A rotary table's drive hangs under the top of a pedestal 268 mm square with 57 mm corners, and this piece closes the pedestal and carries the drive, a 40 kg part and 204 N m of peak torque. All positions are from the table's axis. Below are four supports, 28 mm across, for M10 screws at ±85 mm both ways, and the drive's housing: a 146 mm spigot with six M6 threads on a 130 mm circle, first at 30°. A 95 mm hub turns through the middle and needs a 95 × 110 × 10 shaft seal. An M12 × 1 sensor stands at (80, 10), and four 6 mm pins point down at ±111 mm. A platter turns 61 mm above the supports. It stands indoors where oily parts are loaded; 100 a year.

The plate has to hold the drive square and close the pedestal neatly. I make it from 15 mm 6061-T6: the blank is cut by laser, the seats are milled, and black anodising protects it against handling and oil.

At peak torque each M10 screw takes 204 / (4 × 0.12) = 425 N sideways, which friction under its head holds easily. So the thickness follows from the seats. The seal sits 10 mm deep from above and the housing's spigot 2 mm deep from below, which leaves a 3 mm ledge under the seal.

The bore through that ledge is 106 mm, so the hub turns with 5.5 mm to spare all round. The shallow 146 mm recess alone centres the drive; its six screws pass 6.6 mm holes.

The sensor screws into a thread through the full thickness, which lets its height be set. Blind holes 8 mm deep hold the pins. The top edge has a 1.5 mm chamfer, because people lean over it when loading.

The part in build123d (millimetres):

```python
"""Pedestal cap. Built about the table's axis."""

import math
from collections import namedtuple
from build123d import *

def corners(x, y):
    return [(x, y), (-x, y), (-x, -y), (x, -y)]


TABLE_X = -620
CLEAR = {2.5: 2.9, 3: 3.4, 4: 4.5, 5: 5.5, 6: 6.6, 8: 9, 10: 11, 12: 13.5}
LEAD_IN = 0.5
CORNER_R = 57
PORT = 34
CAP_T = 15
PLATE_EDGE = 1.5
Room = namedtuple("Room", "x half_x half_y")
PEDESTAL = Room(TABLE_X, 134, 134)
CAP_SCREW = 85
HOUSING_D = 146
HOUSING_PCD = 130
HUB_SEAL = (95, 110, 10)
HOME_AT = (80, 10)
CUT = Mode.SUBTRACT


def outline(points, plane=Plane.XY):
    return plane * Face(Wire.make_polygon([(u, v, 0) for u, v in points]))


def profile(*points):
    """Half the section of a round piece, from (diameter, z) points."""
    return outline([(d / 2, z) for d, z in points], Plane.XZ)


def circle(pcd, count, start=0.0):
    return [(pcd / 2 * math.cos(a := math.radians(start + 360 * k / count)), pcd / 2 * math.sin(a)) for k in range(count)]


def on(plane, points):
    return [plane.location * Pos(u, v) for u, v in points]


def sink(places, *steps, mode=CUT):
    """A stepped round hole or boss that runs down from each place: (diameter, depth) points."""
    tool = Solid.revolve(profile((0, -steps[0][1]), *((d, -z) for d, z in steps), (0, -steps[-1][1])), 360, Axis.Z)
    with Locations(*places):
        add(tool, mode=mode)


def drill(places, d, depth, above=0.0):
    sink(places, (d, -above), (d, depth))


def seat(places, d, depth):
    """A bored seat with its lead-in."""
    sink(places, (d + 2 * LEAD_IN, 0), (d, LEAD_IN), (d, depth))


def level(z, points=((0, 0),)):
    return on(Plane.XY.offset(z), points)


def under(z, points=((0, 0),)):
    return [Pos(x, y, z) * Rot(180, 0, 0) for x, y in points]


def ports(room):
    return [(room.x + x, y) for x, y in corners(room.half_x - CORNER_R + PORT, room.half_y - CORNER_R + PORT)]


def rounded(room, inset=0.0):
    with BuildSketch() as plan:
        with Locations((room.x, 0)):
            RectangleRounded(2 * (room.half_x - inset), 2 * (room.half_y - inset), CORNER_R - inset)
    return plan.sketch


room = PEDESTAL._replace(x=0)
with BuildPart() as cap:
    extrude(rounded(room), CAP_T)
    chamfer(cap.edges().group_by(Axis.Z)[-1], PLATE_EDGE)
    drill(level(CAP_T), HUB_SEAL[1] - 4, CAP_T)
    seat(level(CAP_T), HUB_SEAL[1], HUB_SEAL[2])
    seat(under(0), HOUSING_D, 2)
    drill(level(CAP_T, circle(HOUSING_PCD, 6, 30)), CLEAR[6], CAP_T)
    drill(level(CAP_T, corners(CAP_SCREW, CAP_SCREW)), CLEAR[10], CAP_T)
    drill(level(CAP_T, [HOME_AT]), 12, CAP_T)
    drill(under(0, ports(room)), 6, 8)

result = cap.part
```
